A hydraulic cylinder shuts a delimbing knife on our harvester head. Its fixed end stands between two equal lugs, 42 mm apart, under a sloping steel strip. Please design the lug; we need 600 a year.

Take the pin's axis as datum, x outward, z up. The strip's underside runs straight from (-80, 101) to (30, 43). The pin is 30 mm, the cylinder's eye 40 mm wide. The barrel, 75 mm across and so wider than the gap, begins 55 mm from the pin. It leaves toward -x, between 5 and 11° below level as the knife moves. On one lug of each pair a stop block of 10 x 24 mm sits straight above the pin, its near edge 16.4 mm from the axis.

The cylinder pushes with 87 kN, shared by both lugs, at every grip. Bark and water get everywhere.

Each lug takes 43.6 kN, nearly level, on a pin that hangs 72 mm below the middle of its root. So the root should be long. I run it along the whole strip, 124 mm.

The push is steepest at 11°, where its lever about that middle is 72 × cos 11° + 25 × sin 11° = 75 mm. With 15 mm plate the bending there is 43.6 kN × 75 mm / (15 × 124² / 6) = 85 MPa. The strip slopes by 28°, so the push also thrusts the lug against it, with 43.6 kN × sin 39° / (124 × 15) = 15 MPa. That makes 100 MPa of pressure at the root's outer end and 70 MPa of pull at its inner end. The pin presses on its hole with 43.6 kN / (30 × 15) = 97 MPa. All are modest for S355.

But the load comes back at every tree, and then the weld decides, not the steel's grade. Fillets on square edges would leave an unfused gap for cracks to start from. Even with throats of 10 mm they would bear 100 × 15 / (2 × 10) = 75 MPa. Handbooks rate them at 36 MPa for two million loads, so they would last 2 million × (36 / 75)³ = 0.2 million grips. So the root is bevelled at 45° from both faces, down to a land of 1 mm, and welded through its full 15 mm. That joint is rated at 71 MPa and lasts 2 million × (71 / 100)³ = 0.7 million grips. The brief names no life to hold this against.

Both lugs are welded to the strip before it goes into the frame, where other plates would bar the torch. The side in the 42 mm gap is welded first. The root is then ground clean from the open face, and that side is filled.

The outline is a 36 mm radius round the pin, joined to the ends of the root by straight lines. It leaves 21 mm of steel round the finished hole and passes the barrel's corner with more than 6 mm to spare. The stop block lies wholly on the plate.

The lug is a flat laser-cut blank, bevelled and then welded to the strip. The hole is reamed in line with the second lug after welding, since weld shrinkage would tilt two finished holes against each other. A blank with the finished 30 mm hole would leave the reamer nothing to cut. So the laser cuts it at 28 mm, and it is bored in line before it is reamed.

The part in build123d (millimetres):

```python
"""Front ram lug, drawn flat: the pin's axis is at (165, 840), x is outward, y is the brief's z, and the thickness runs along z."""

import math
from collections import namedtuple
from build123d import *

NEAR, FAR = -1, 1
FRONT_Y, FRONT_T = 330, 15
YOKE_YS = (635, 1070)
DECK_Z = 950
DECK_HALF = 200
CORNER = ((90, DECK_Z), (DECK_HALF, 892))
CORNER_T = 10
BAR = 280
Ram = namedtuple("Ram", "name bore rod tube closed stroke pin eye wide foot neck bar")
FRONT_KNIFE_RAM = Ram("Front knife", 63, 36, 75, 343, 155, 30, 60, (40, 36), 55, 49, BAR)
PIN_D = 30
REAM_STOCK = 2  # on the pin's hole, which is bored and reamed in line after welding
LUG_T = 15
ROOT_LAND = 1  # left between the bevels of the welded root
LUG_R = 36
Knife = namedtuple("Knife", "name ram at radius arc lever base planes bay poses swing hub nipple")
FRONT_KNIFE = Knife("Front", FRONT_KNIFE_RAM, (240, 700), 300, (140, 230), 61, (165, 840), {NEAR: 403, FAR: 498}, (FRONT_Y + FRONT_T, YOKE_YS[0]), {NEAR: 76, FAR: 60}, (-13, 87), 84, 225)
Z = Vector(0, 0, 1)


def sin(angle):
    return math.sin(math.radians(angle))


def cos(angle):
    return math.cos(math.radians(angle))


def polar(radius, angle, centre=(0, 0)):
    return centre[0] + radius * cos(angle), centre[1] + radius * sin(angle)


def closed(arcs):
    """The face inside a row of arcs (start, middle, end) that straight lines join."""
    edges = []
    for (a, m, b), (c, _, _) in zip(arcs, arcs[1:] + arcs[:1]):
        if (a - b).length > 1e-6:
            edges.append(Edge.make_three_point_arc(a, m, b))
        if (b - c).length > 1e-6:
            edges.append(Edge.make_line(b, c))
    face = Face(Wire(edges))
    return face if face.normal_at().Z > 0 else -face


def lobes(*circles):
    """The outline drawn tight, anticlockwise, round circles (x, y, radius); one of negative radius hollows it."""
    normals = []
    for a, b in zip(circles, circles[1:] + circles[:1]):
        way = math.degrees(math.atan2(b[1] - a[1], b[0] - a[0]))
        normals.append(way - math.degrees(math.acos((a[2] - b[2]) / math.dist(a[:2], b[:2]))))
    arcs = []
    for k, (x, y, radius) in enumerate(circles):
        sweep = (normals[k] - normals[k - 1]) % 360 - (360 if radius < 0 else 0)
        arcs.append(tuple(Vector(*polar(radius, normals[k - 1] + sweep * f, (x, y))) for f in (0, 0.5, 1)))
    return closed(arcs)


def beside(path, offset):
    """The path of corners moved to its left; rounded corners keep their centres."""
    ways = [(Vector(*b[:2]) - Vector(*a[:2])).normalized() for a, b in zip(path, path[1:])]
    moved = []
    for corner, u, v in zip(path, ways[:1] + ways, ways + ways[-1:]):
        p = Vector(*corner[:2]) + Z.cross(u + v) * offset / (1 + u.dot(v))
        moved.append((p.X, p.Y, corner[2] - math.copysign(1, u.cross(v).Z) * offset if len(corner) > 2 and corner[2] else 0))
    return moved


def plate(shape, thickness, holes=(), windows=()):
    """A flat piece with round holes (x, y, diameter) and cut-outs."""
    with BuildPart() as piece:
        with BuildSketch():
            add(shape)
            for cut_out in windows:
                add(cut_out, mode=Mode.SUBTRACT)
            for x, y, diameter in holes:
                with Locations((x, y)):
                    Circle(diameter / 2, mode=Mode.SUBTRACT)
        extrude(amount=thickness)
    return piece.part


knife = FRONT_KNIFE

inner, outer = beside(CORNER, -CORNER_T)

root_middle = ((inner[0] + outer[0]) / 2, (inner[1] + outer[1]) / 2)

with BuildPart() as lug:
    add(plate(lobes((*knife.base, LUG_R), outer, inner), LUG_T, [(*knife.base, PIN_D - REAM_STOCK)]))
    # The root is bevelled from both faces, to be welded through
    chamfer([e for e in lug.edges() if math.dist((e.center().X, e.center().Y), root_middle) < 0.01], (LUG_T - ROOT_LAND) / 2)

result = lug.part
```
